Two legs at one end of a welding table are tied together near the floor by a member that also anchors a long stretcher. That member is yours; we need 600 a year.

It is welded between two upright plates, each 100 mm high and 50 mm wide, whose facing sides are 608 mm apart. Midway, on the face toward the table's middle, the stretcher's flat end plate bears on it: 100 mm along your member and 50 mm high, with M8 screws 37.5 mm to each side of the middle. They reach 17.4 mm past your face.

When the table is loaded, the stretcher pulls with an estimated 1.3 kN, straight away from that face. The buyer does the bolting, with access from the stretcher's side only. It must not rust.

With access from one side only, the threads have to be in the member itself. A 50 mm square tube in S355 gives the stretcher's plate a full-height seat and matches the width of the plates at its ends. It is sawn square to 608 mm.

Bending is mild: each screw pulls 650 N at 266.5 mm from the nearest end, 173 Nm, or about 30 N/mm² at the screw seats. The flat wall under the screws is the tender spot, as it is pulled outward. I make it 2.5 mm thick; against a 2 mm wall, that cuts its bending stress by about a third.

Two 11 mm seats, 75 mm apart and lightly countersunk, take M8 rivet nuts that end flush. The nuts go in after powder coating, and the seats are masked until then.

The part in CadQuery (millimetres):

```python
"""End brace. The stretcher bolts to the face toward +Z."""

import cadquery as cq

TUBE, TUBE_R = 50, 4
BRACE_WALL = 2.5
LEG_Y = 335
PLATE_T = 6
END_PITCH = 75
RIVET_NUT = {6: (9, 10, 13), 8: (11, 12, 14)}  # hole, flush head, length as set
BRACE_L = 2 * LEG_Y - TUBE - 2 * PLATE_T


def row(count, pitch):
    """Evenly spaced places about zero."""
    return [(k - (count - 1) / 2) * pitch for k in range(count)]


END_HOLES = row(2, END_PITCH)


def tube(length, width, height, wall, radius):
    """Hollow section along X, about its middle."""
    bore = (
        cq.Workplane("XY")
        .box(length, width - 2 * wall, height - 2 * wall)
        .edges("|X")
        .fillet(radius - wall)
    )
    return cq.Workplane("XY").box(length, width, height).edges("|X").fillet(radius).cut(bore)


hole, head, _ = RIVET_NUT[8]
brace = (
    tube(BRACE_L, TUBE, TUBE, BRACE_WALL, TUBE_R)
    .faces(">Z")
    .workplane(origin=(0, 0, TUBE / 2))
    .pushPoints([(x, 0) for x in END_HOLES])
    .cskHole(hole, head, 90, depth=TUBE / 4)
)

result = brace
```
